This link of a six-axis arm carries the wrist and its drive. x runs along the roll axis from the elbow axis, y to the left, z up.
- Roll reducer: 65 mm across from x 102 to 133. Its 42 mm output face at x 136 has eight M4 on a 35 mm circle. The elbow ends at x 102.
- Wrist: drum 55 mm wide and 80 mm across, with a 54 mm nose, pitching ±120° about x 310.
- Right side, y -39: pitch reducer with 48 mm pilot and eight M2.5 on 54 mm; its 38 mm square motor lies across x 226.
- Left side: wrist bearing, 52 x 7 mm.
- Covers seat at y ±39, with M3 at x 150, 211 and 272 (z ±34) and x 345.
- Top: valve block at x 178 with six M5 outlets; M16 socket at x 209.
- A 9 mm cable bundle enters through the reducer, in a plastic tube whose 27 mm collar is pressed into this link behind the output face.
- Small fittings, right: M3 for the motor's plate at x 195 and 256 (z ±20), for the belt tensioner at x 180 (z ±8) and for a cable post at x 156 (z -10). Left: M3 for a cable clip at x 256 (z -8), M4 for earth screws at x 234 (z ±15).
- 5 mm gauge pins set the joints' zeros: for pitch through the left cheek at x 310, z -32; for roll in a notch on the right, at z 0, shared with the elbow.
- Load: 5 kg, 180 mm beyond the pitch axis; peaks of 43 N m in roll and 28 N m in pitch.
- Indoors, oily dust; 60 a year.

The link must be a hollow box with drives inside and a fork at its end. Sixty a year repay a pattern and core box but not a die, so I cast it in A356 sand round one core and machine the seats from four sides.

The general wall is 5 mm. Under the covers the side webs are 8 mm, because they carry motor and screws. The cheeks are 9.5 mm thick and 59 mm apart, which leaves the wrist 2 mm a side. The throat lies at x 263, 47 mm behind the pitch axis and 7 mm clear of the wrist's drum. The nose comes nearer: at ±120° it passes the throat's edges, at z ±22.5, by 47 sin 60° - 22.5 cos 60° - 27 = 2.5 mm. Sand casting holds about ±0.8 mm there. A throat at x 265 would leave only 45 sin 60° - 22.5 cos 60° - 27 = 0.7 mm, and the nose could strike. The rubber plug that shuts the throat's hole has a rim 1 mm proud and 44 mm across; the nose clears it by 46 sin 60° - 22 cos 60° - 27 = 1.8 mm.

The root is a skirt cored to 70 mm round the 65 mm reducer. Behind it an 8 mm flange takes the output bolts. At 43 N m each carries 43 / (8 x 17.5 mm) = 307 N by friction. A 42 mm hole in the throat lets a long driver reach them. The roof is faced at z 45 for fittings and socket, and the valve block seals on its underside.

The part in build123d (millimetres):

```python
"""Forearm."""

import math
from collections import namedtuple
from functools import cache
from build123d import *

UP = (Align.CENTER, Align.CENTER, Align.MIN)
CUT, KEEP = Mode.SUBTRACT, Mode.INTERSECT
HERE, CENTRE = Location(), ((0, 0),)
FRONT = Rot(Y=90)
LEFT = Rot(X=-90)
RIGHT = Rot(X=90)
DOWN = Rot(X=180)
ALONG_X = Plane((0, 0, 0), (0, 1, 0), (1, 0, 0))
Thread = namedtuple("Thread", "pitch clearance head counterbore key")
METRIC = {  # ISO 261, ISO 273, ISO 4762
    2.5: Thread(0.45, 2.9, 4.5, 5, 2), 3: Thread(0.5, 3.4, 5.5, 6, 2.5), 4: Thread(0.7, 4.5, 7, 8, 3), 5: Thread(0.8, 5.5, 8.5, 9.5, 4),
    6: Thread(1, 6.6, 10, 11, 5), 8: Thread(1.25, 9, 13, 15, 6), 10: Thread(1.5, 12, 16, 18, 8)}
FOREARM_L = 310
GAUGE_D = 5.02
J5_GAUGE = (0, 32)
J4_NOTCH_L = 20
J4_NOTCH_Y = 43
AT_J5 = Pos(X=FOREARM_L)
Servo = namedtuple("Servo", "watts square corner flange_t stator_l brake_d brake_l encoder_d encoder_l pilot pcd screw shaft_d shaft_l key end_screw bore socket_r socket_z grams")
SERVO_100 = Servo(100, 60, 58, 0, 28, 56, 16, 50, 12, 32, 46, 3, 24, 20, 3, 0, 19, 18, 0, 680)
Gear = namedtuple("Gear", "size ratio od length pcd count screw grip cup_d out_d out_pcd out_angles out_screw centre seal wall motor grams")
GEAR_J4 = Gear(17, 80, 65, 34, 58, 12, 3, 27.5, 44, 42, 35, range(0, 360, 45), 4, 19, 34, 8, SERVO_100, 600)
Belt = namedtuple("Belt", "pitch width teeth pulley_teeth back land depth tooth flange_d flange_t pulley_w")
BELT_J1 = Belt(5, 9, 60, 32, 1.2, 0.57, 2, 2.9, 55, 1.5, 13)  # HTD 5M
BELT_J5 = Belt(3, 6, 80, 24, 0.8, 0.38, 1.2, 1.7, 26, 1, 9)  # HTD 3M
J1_SPAN, J5_SPAN = [(b.teeth - b.pulley_teeth) * b.pitch / 2 for b in (BELT_J1, BELT_J5)]
WALL, THIN_WALL = 7, 5
SOCKET_THREAD = 16
ROUND_45 = (27.8, 27.8)
NOSE_X = 102
FOREARM_ROWS = [
    (101, 45, -45, 45, ROUND_45, ROUND_45, 1), (128, 52, -44.5, 44.5, (26, 24), (26, 24), 0.5), (154, 56, -44, 44, (25, 20), (25, 20), 0.1),
    (180, 56, -43.5, 43.5, (24, 19), (24, 19), 0), (206, 56, -43, 43, (23, 18), (23, 18), 0), (232, 56, -42.5, 42.5, (22, 17), (22, 17), 0),
    (258, 56, -42, 42, (21, 16), (21, 16), 0), (284, 56, -41.5, 41.5, (21, 15), (21, 15), 0), (FOREARM_L, 56, -41, 41, (21, 15), (21, 15), 0)]
FOREARM_X, SKIRT_D = NOSE_X + 1.5, 70
ROOT_FLANGE_X, ROOT_FLANGE_T, ROOT_HOLE, ROOT_SEAT_D = NOSE_X + GEAR_J4.length, 8, 27, 45
SIDE_Y, WEB_Y, CHEEK_Y = 39, 31, 29.5
SIDE_END_X = 166
SIDE_END_R = 52
SIDE_SCREWS = [(x, z) for x in (150, 211, 272) for z in (-34, 34)] + [(FOREARM_L + 35, 0)]
SIDE_WINDOW = (146, 212, -28, 28)
WRIST_THROAT = [(237, 50), (263, 22.5), (263, -22.5), (237, -50)]  # the wrist's nose passes its edges at 120 degrees of pitch
THROAT_HOLE = 42
VALVE_X, TOOL_SOCKET_X, FOREARM_TOP, VALVE_Z = 178, 209, 45, 35
AIR_PORTS = [(VALVE_X + dx, y) for dx in (-6, 6) for y in (-13, 0, 13)]
VALVE_SCREWS = [(VALVE_X, -22), (VALVE_X, 22)]
J5_PCD = 54
J5_BODY = 48
J5_MOTOR_X = FOREARM_L - J5_SPAN
J5_PLATE_SCREWS = [(x, y) for x in (-31, 30) for y in (-20, 20)]  # from the motor's axis
TENSION_X = -46
TENSION_PITCH = 16
CHEEK_POST = (256, 8)
WEB_POST = (156, -10)
WEB_POST_Y = 32
FOREARM_BONDS = [(234, -15), (234, 15)]  # earth screws under the left cover
BEARING_OD = 52
BEARING_W = 7
BEARING_SEAT = 51.98


def polar(radius, angle):
    return radius * math.cos(math.radians(angle)), radius * math.sin(math.radians(angle))


def ring(diameter, count, start=0):
    """The points of a bolt circle."""
    return [polar(diameter / 2, start + 360 * k / count) for k in range(count)]


def grid(dx, dy, x=0, y=0):
    """The corners of a rectangle; two points if a side is 0."""
    return sorted({(x + i * dx / 2, y + j * dy / 2) for i in (-1, 1) for j in (-1, 1)})


def boss(d, z0, z1, at=HERE, points=CENTRE, mode=Mode.ADD):
    """Cylinders from z0 to z1 along the Z of a place."""
    with Locations(*[at * Pos(x, y, min(z0, z1)) for x, y in points]):
        Cylinder(d / 2, abs(z1 - z0), align=UP, mode=mode)


def bore(d, z0, z1, at=HERE, points=CENTRE):
    boss(d, z0, z1, at, points, CUT)


def seat(d, mouth, floor, at=HERE, points=CENTRE, lead=0.5):
    """A fitting bore with a lead-in chamfer at its mouth."""
    bore(d, mouth, floor, at, points)
    with Locations(*[at * Pos(x, y, mouth) * (DOWN if floor < mouth else HERE) for x, y in points]):
        Cone(d / 2 + lead, d / 2, lead, align=UP, mode=CUT)


def counterbored(size, top, head_seat, bottom, at=HERE, points=CENTRE):
    """Clearance holes with a sunk seat for a cap screw."""
    bore(METRIC[size].counterbore, top, head_seat, at, points)
    clearance(size, head_seat, bottom, at, points)


def clearance(size, z0, z1, at=HERE, points=CENTRE):
    bore(METRIC[size].clearance, z0, z1, at, points)


def oval(length, width, z0, z1, at=HERE, points=CENTRE, mode=Mode.ADD):
    """Pads or slots with round ends, along X."""
    with BuildSketch(Plane(at * Pos(Z=min(z0, z1)))) as outline:
        with Locations(*points):
            SlotOverall(length, width)
    extrude(outline.sketch, abs(z1 - z0), mode=mode)


def block(x0, x1, y0, y1, z0, z1, r=0, at=HERE, mode=Mode.ADD):
    """A box between those faces; r rounds its edges along Z."""
    with BuildSketch(Plane(at * Pos((x0 + x1) / 2, (y0 + y1) / 2, min(z0, z1)))) as outline:
        if r:
            RectangleRounded(abs(x1 - x0), abs(y1 - y0), r)
        else:
            Rectangle(abs(x1 - x0), abs(y1 - y0))
    extrude(outline.sketch, abs(z1 - z0), mode=mode)


def pocket(x0, x1, y0, y1, z0, z1, r=0, at=HERE):
    block(x0, x1, y0, y1, z0, z1, r, at, CUT)


def prism(corners, z0, z1, plane=Plane.XY, mode=Mode.ADD):
    """An extruded outline; a corner's third number is its radius."""
    with BuildSketch(plane.offset(z0)) as outline:
        with BuildLine():
            Polyline(*[c[:2] for c in corners], close=True)
        make_face()
        for x, y, radius in (c for c in corners if len(c) > 2):
            fillet(outline.vertices().sort_by_distance((x, y, 0))[0], radius)
    extrude(outline.sketch, z1 - z0, dir=plane.z_dir, mode=mode)


def creased_section(row, wall):
    """Eight arcs: two faces, two sides and four corner bands."""
    station, half, low, high, (low_y, low_z), (high_y, high_z), roundness = row
    half, low, high, less = half - wall, low + wall, high - wall, 0.6 * wall
    crown = 0.02 + 0.08 * roundness
    side = half - crown * (high - low - low_z - high_z + 2 * less)
    low_y, high_y = half - low_y + less, half - high_y + less
    right = [(low_y, low + 2 * crown * low_y), (side, low + low_z - less), (side, high - high_z + less), (high_y, high - 2 * crown * high_y)]
    corners = [Vector(u, v, station) for u, v in right + [(-u, v) for u, v in right[::-1]]]
    arcs = []
    for k, (a, b) in enumerate(zip(corners, corners[1:] + corners[:1])):
        arcs.append(Edge.make_three_point_arc(a, (a + b) / 2 + (b - a).cross(Vector(0, 0, 1)) * (crown if k % 2 else 0.1), b))
    return Wire(arcs)


def lofted(rows, plane, wall=0, round_end=False):
    """A link's body through its rows, or the room inside a wall; round_end closes it about the joint axis in its last row."""
    sections = [creased_section(row, wall) for row in rows]
    solid = Solid.make_loft(sections)
    if round_end:
        half = Face(sections[-1]).split(Plane.ZX)
        solid = solid.fuse(Solid.revolve(half, 180, Axis((0, 0, rows[-1][0]), (1, 0, 0))), tol=1e-3)
    return plane * solid


def output_bolts(gear):
    return [polar(gear.out_pcd / 2, angle) for angle in gear.out_angles]


def j4_notch(at=HERE):
    """Half of it lies in the elbow's nose and half in the forearm; the gauge pin is laid in both."""
    oval(J4_NOTCH_L, GAUGE_D, J4_NOTCH_Y, 60, at * RIGHT, [(NOSE_X, 0)], CUT)


def wrist_gap(wall=0):
    with BuildPart() as gap:
        prism([*[(x - wall, z) for x, z in WRIST_THROAT], (370, -50), (370, 50)], -CHEEK_Y - 5 * wall, CHEEK_Y + 5 * wall, Plane.XZ)
    return gap.part


def side_field(less, y0, y1, side, mode):
    """The field of the forearm's side that a cover takes."""
    oval(400, 2 * (SIDE_END_R - less), y0, y1, side, [(SIDE_END_X - SIDE_END_R + less + 200, 0)], mode)


@cache
def forearm_skin():
    with BuildPart() as skin:
        add(lofted(FOREARM_ROWS, ALONG_X, round_end=True))
        for side in (LEFT, RIGHT):
            side_field(2, SIDE_Y + 2.5, 70, side, CUT)
        block(VALVE_X - 13, VALVE_X + 13, -27, 27, 38, FOREARM_TOP + 2, 8)
        boss(24, 38, FOREARM_TOP + 2, Pos(X=TOOL_SOCKET_X))
    return skin.part


@cache
def forearm_room():
    inner = ROOT_FLANGE_X + ROOT_FLANGE_T
    with BuildPart() as room:
        add(lofted(FOREARM_ROWS, ALONG_X, THIN_WALL))
        block(inner - 1, 280, -WEB_Y, WEB_Y, -50, 50, mode=KEEP)
        add(wrist_gap(WALL), mode=CUT)
        bore(ROOT_SEAT_D - 1, inner - 2, inner + 2, FRONT)
        pocket(VALVE_X - 15, VALVE_X + 15, -26, 40, VALVE_Z - 2, 50)
        block(*SIDE_WINDOW, 20, 60, 10, LEFT)
        block(J5_MOTOR_X - 23, J5_MOTOR_X + 23, -22, 22, 20, 60, 8, RIGHT)
        boss(THROAT_HOLE, 250, 280, FRONT)
        boss(ROOT_HOLE - 5, 120, inner + 5, FRONT)
        boss(SKIRT_D, 95, ROOT_FLANGE_X - 2, FRONT)
        add(wrist_gap())
    return room.part


inner = ROOT_FLANGE_X + ROOT_FLANGE_T
with BuildPart() as forearm:
    add(forearm_skin())
    add(forearm_room(), mode=CUT)
    bore(110, 90, FOREARM_X, FRONT)
    seat(GEAR_J4.out_d, ROOT_FLANGE_X - 2, ROOT_FLANGE_X, FRONT)
    seat(ROOT_HOLE, ROOT_FLANGE_X, inner, FRONT, lead=1)
    bore(ROOT_SEAT_D, inner, inner + 3, FRONT)
    clearance(GEAR_J4.out_screw, ROOT_FLANGE_X, inner, FRONT, output_bolts(GEAR_J4))
    for side in (LEFT, RIGHT):
        side_field(0, SIDE_Y, 70, side, CUT)
        bore(3, SIDE_Y, CHEEK_Y, side, SIDE_SCREWS)
    j4_notch()
    # right cheek and web: reducer, motor plate, tension block, cable post
    seat(J5_BODY, SIDE_Y, CHEEK_Y, AT_J5 * RIGHT)
    bore(2.5, SIDE_Y, CHEEK_Y, AT_J5 * RIGHT, ring(J5_PCD, 8))
    bore(3, SIDE_Y, CHEEK_Y, Pos(X=J5_MOTOR_X) * RIGHT, J5_PLATE_SCREWS + grid(0, TENSION_PITCH, TENSION_X))
    bore(3, SIDE_Y, WEB_Y, RIGHT, [WEB_POST])
    bore(8, WEB_Y - 1, WEB_POST_Y, RIGHT, [WEB_POST])
    # left cheek and web: support bearing, gauge hole, cable clip, earth screws
    seat(BEARING_SEAT, SIDE_Y, SIDE_Y - BEARING_W, AT_J5 * LEFT)
    bore(BEARING_OD - 3, SIDE_Y, CHEEK_Y, AT_J5 * LEFT)
    bore(GAUGE_D, SIDE_Y, CHEEK_Y, AT_J5 * LEFT, [J5_GAUGE])
    bore(3, SIDE_Y, WEB_Y, LEFT, [CHEEK_POST])
    bore(4, SIDE_Y, WEB_Y, LEFT, FOREARM_BONDS)
    # roof: valve island inside, fittings and tool socket outside
    pocket(VALVE_X - 22, VALVE_X + 22, -VALVE_Z, -10, -27, SIDE_Y, 9.5, LEFT)
    pocket(VALVE_X - 20, TOOL_SOCKET_X + 20, -30, 30, FOREARM_TOP, 60)
    bore(5, VALVE_Z, FOREARM_TOP, points=AIR_PORTS)
    counterbored(3, FOREARM_TOP, FOREARM_TOP - 3, VALVE_Z, points=VALVE_SCREWS)
    bore(SOCKET_THREAD, 30, FOREARM_TOP, Pos(X=TOOL_SOCKET_X))

result = forearm.part
```
